This part is the floor and sides of a fixed 1U shelf in a 19-inch cabinet, carrying 15 kg of equipment spread over it, in cases up to 430 mm wide; 4,000 are needed a year, in light grey RAL 7035. Measured from its front face, lower edge and centre plane, it meets the front posts at four M6 screws on 465.1 x 31.75 mm behind a 482.6 x 43.66 mm panel outline, and two support arms, 2 mm thick and 20 mm high, lie against its sides 219.5 mm out. Each arm is clamped by two M6 screws, with heads 14.5 x 2 mm inside, at any two of the positions 261, 286, 311 and 336 mm back and 20 mm up, where 9 mm square nut ends reach 1.1 mm into the side. At least 15% of the floor must be open, in gaps too small for an M6 screw, and the empty part must hang from its front screws during fitting.

One folded blank does the whole job without joints. I use DC01 steel, 1.5 mm thick, punched on a turret, bent on a press brake and powder coated; 4,000 a year does not pay for a die this large.

The sides stand 436 mm apart inside, so 432 mm remains between the screw heads. They are full height for 80 mm behind the ears, then taper to 28 mm, which leaves 3.5 mm of metal above the last square hole. Those holes are 9.5 mm, giving the nut ends 0.25 mm a side.

A lip down at the front and one up at the rear stiffen the floor's free edges. Six rows of forty 28 x 4 mm slots open 17% of the floor, with 24 mm unbroken strips between rows.

The relief at each front corner stops 15 mm up. The remaining 28.7 mm of fold carries the tray while it hangs from its ears. The ears' 12 x 7 mm slots give the M6 screws sideways play.

CAD program (CadQuery, mm):

```python
"""Tray."""

import cadquery as cq

PANEL_W, PANEL_H = 482.6, 43.66
RACK_PITCH_X, RACK_PITCH_Z = 465.1, 31.75
RACK_SLOT_L, RACK_SLOT_W = 12, 7
TRAY_T = 1.5  # sheet thickness and inside bend radius
BODY_W, DEPTH = 439, 350  # over supports and nuts the body stays inside the rack's opening of 450
SIDE = BODY_W / 2
DECK_TOP = 10
DECK_UNDER = DECK_TOP - TRAY_T
DECK_FRONT, DECK_REAR = 6, 346  # the deck's edges beside the lips
TAPER_START, WALL_REAR_TOP = 80, 28
EAR_W, EAR_R = 19.5, 3
RELIEF_Y, RELIEF_TOP = 4, 15  # the wedge stops low, so that the ears bear the tray's weight during fitting
CORNER_R = 1.5  # free corners of walls and lips
FRONT_LIP_W = 413
REAR_LIP_W, REAR_LIP_H = 420, 9
VENT_L, VENT_W, VENT_ANGLE = 28, 4, 45
VENT_PITCH, VENT_COUNT = 10, 40
ROW_FIRST, ROW_PITCH, ROW_COUNT = 63, 45, 6
VENT_ROWS = [(ROW_FIRST + i * ROW_PITCH, VENT_ANGLE * (-1) ** i) for i in range(ROW_COUNT)]
SQUARE = 9.5  # EIA-310 square hole; it keys and centres the nut
SQUARE_FIRST, SQUARE_PITCH, SQUARE_COUNT = 261, 25, 4
SQUARE_Z = 20
SQUARE_YS = [SQUARE_FIRST + i * SQUARE_PITCH for i in range(SQUARE_COUNT)]
WALL_OUTLINE = [(DECK_FRONT, DECK_TOP + TRAY_T), (RELIEF_Y, RELIEF_TOP), (RELIEF_Y, PANEL_H),
                (TAPER_START, PANEL_H), (DECK_REAR, WALL_REAR_TOP)]  # (y, z)


def angle_section(plane, leg_x, leg_y, t):
    """A right-angle bend with an inside radius of t; its outside corner is the origin."""
    return (
        cq.Workplane(plane)
        .moveTo(2 * t, 0)
        .lineTo(leg_x, 0)
        .lineTo(leg_x, t)
        .lineTo(2 * t, t)
        .tangentArcPoint((t, 2 * t), relative=False)
        .lineTo(t, leg_y)
        .lineTo(0, leg_y)
        .lineTo(0, 2 * t)
        .tangentArcPoint((2 * t, 0), relative=False)
        .close()
    )


# Half the deck and one wall, trimmed to the wall's outline and pierced
outline = (
    cq.Workplane("YZ")
    .polyline([(DECK_REAR, 0), (DECK_FRONT, 0), *WALL_OUTLINE])
    .close()
    .extrude(SIDE)
    .edges("|X").edges(">Y").edges(">Z")
    .fillet(CORNER_R)
)
squares = (
    cq.Workplane("YZ")
    .pushPoints([(y, SQUARE_Z) for y in SQUARE_YS])
    .rect(SQUARE, SQUARE)
    .extrude(SIDE)
)
body_plane = cq.Plane(origin=(SIDE, 0, DECK_UNDER), xDir=(-1, 0, 0), normal=(0, 1, 0))
body = (
    angle_section(body_plane, SIDE, PANEL_H - DECK_UNDER, TRAY_T)
    .extrude(DEPTH)
    .intersect(outline)
    .cut(squares)
)

# Ear, folded outward, with its relief and rack slots
relief = (
    cq.Workplane("XZ")
    .rect(PANEL_W / 2 - EAR_W, RELIEF_TOP, centered=False)
    .extrude(-RELIEF_Y)
)
rack_slots = (
    cq.Workplane("XZ", origin=(RACK_PITCH_X / 2, 0, PANEL_H / 2))
    .rarray(1, RACK_PITCH_Z, 1, 2)
    .slot2D(RACK_SLOT_L, RACK_SLOT_W)
    .extrude(-RELIEF_Y)
)
ear_plane = cq.Plane(origin=(SIDE - TRAY_T, 0, 0), xDir=(1, 0, 0), normal=(0, 0, 1))
ear = (
    angle_section(ear_plane, PANEL_W / 2 - SIDE + TRAY_T, RELIEF_Y, TRAY_T)
    .extrude(PANEL_H)
    .edges("|Y").edges(">X")
    .fillet(EAR_R)
    .cut(relief)
    .cut(rack_slots)
)

# Front lip folded down, rear lip folded up
front_plane = cq.Plane(origin=(0, 0, DECK_TOP), xDir=(0, 1, 0), normal=(-1, 0, 0))
front_lip = (
    angle_section(front_plane, DECK_FRONT, DECK_TOP, TRAY_T)
    .extrude(-FRONT_LIP_W / 2)
    .edges("|Y").edges(">X").edges("<Z")
    .fillet(CORNER_R)
)
rear_plane = cq.Plane(origin=(0, DEPTH, DECK_UNDER), xDir=(0, -1, 0), normal=(-1, 0, 0))
rear_lip = (
    angle_section(rear_plane, DEPTH - DECK_REAR, REAR_LIP_H, TRAY_T)
    .extrude(-REAR_LIP_W / 2)
    .edges("|Y").edges(">X").edges(">Z")
    .fillet(CORNER_R)
)
tray = body.union(ear).union(front_lip).union(rear_lip).mirror("YZ", union=True)

# Herringbone vents
for y, slant in VENT_ROWS:
    vents = (
        cq.Workplane("XY", origin=(0, y, DECK_UNDER))
        .rarray(VENT_PITCH, 1, VENT_COUNT, 1)
        .slot2D(VENT_L, VENT_W, slant)
        .extrude(TRAY_T)
    )
    tray = tray.cut(vents)

result = tray
```
